A toy gearbox needs a shaft for its middle gear. All positions are measured left from the gearbox's mid-plane.

The gear has a 1.97 mm bore, 5.7 mm long, and its inner face belongs at 7.0. It must stay there and turn with the shaft. The shaft ends run in greased plastic bores of 2.15 mm, one each side, open from 13.0 and closed at 16.2 from the middle. The gear brings about 2 N sideways at 11.3, at 144 rpm. Wheel and pinion are one piece, so no torque passes along the shaft.

Mind the neighbour: a wheel 20.2 mm across turns on an axis 11.5 mm away, between 3.4 and 5.2. Quantity is 200,000 a year.

The neighbouring wheel decides the diameter. Its rim passes 11.5 − 10.1 = 1.4 mm from this axis, so a 2.0 mm shaft clears it by 0.4 mm. The load hardly matters: 2 N at 11.3 mm bends the shaft by about 6 N mm, under 10 MPa.

At this number I head it from C10C steel wire, which forms the collar without cutting, and plate it with nickel. The collar, 3.2 mm across and 0.8 long, ends at 7.0. The gear is pressed against it, so the press needs no gauge. It starts at 6.2, a millimetre clear of the neighbouring wheel, which it would otherwise touch.

A knurl under the gear bites into its bore; the model shows the shaft plain, before the knurl is rolled. Both ends stay plain to run in the plastic. The shaft is 32 mm long between floors 32.4 mm apart, and chamfered ends help it into the bores.

The model, in FreeCAD:

```python
"""Countershaft."""

import FreeCAD as App
import Part
from FreeCAD import Vector

LEAD = 0.3                  # lead-in chamfer
SHAFT_D = 2.0
COUNTER_LENGTH = 32.0
SHAFT_COLLAR_D, SHAFT_COLLAR = 3.2, 0.8
GREEN_AT = 7.0


def turned(*points):
    """A body of revolution about z, from its (radius, z) corners."""
    corners = [Vector(r, 0, z) for r, z in points]
    face = Part.Face(Part.makePolygon(corners + corners[:1]))
    return face.revolve(Vector(0, 0, 0), Vector(0, 0, 1), 360)


def collar_corners(at):
    return [(SHAFT_D / 2, at), (SHAFT_COLLAR_D / 2, at), (SHAFT_COLLAR_D / 2, at + SHAFT_COLLAR), (SHAFT_D / 2, at + SHAFT_COLLAR)]


def countershaft_profile():
    """The green gear is pressed to its collar."""
    r, end = SHAFT_D / 2, COUNTER_LENGTH / 2
    return [(0, -end), (r - LEAD, -end), (r, LEAD - end), *collar_corners(GREEN_AT - SHAFT_COLLAR), (r, end - LEAD), (r - LEAD, end), (0, end)]


result = turned(*countershaft_profile())
Part.show(result)
```
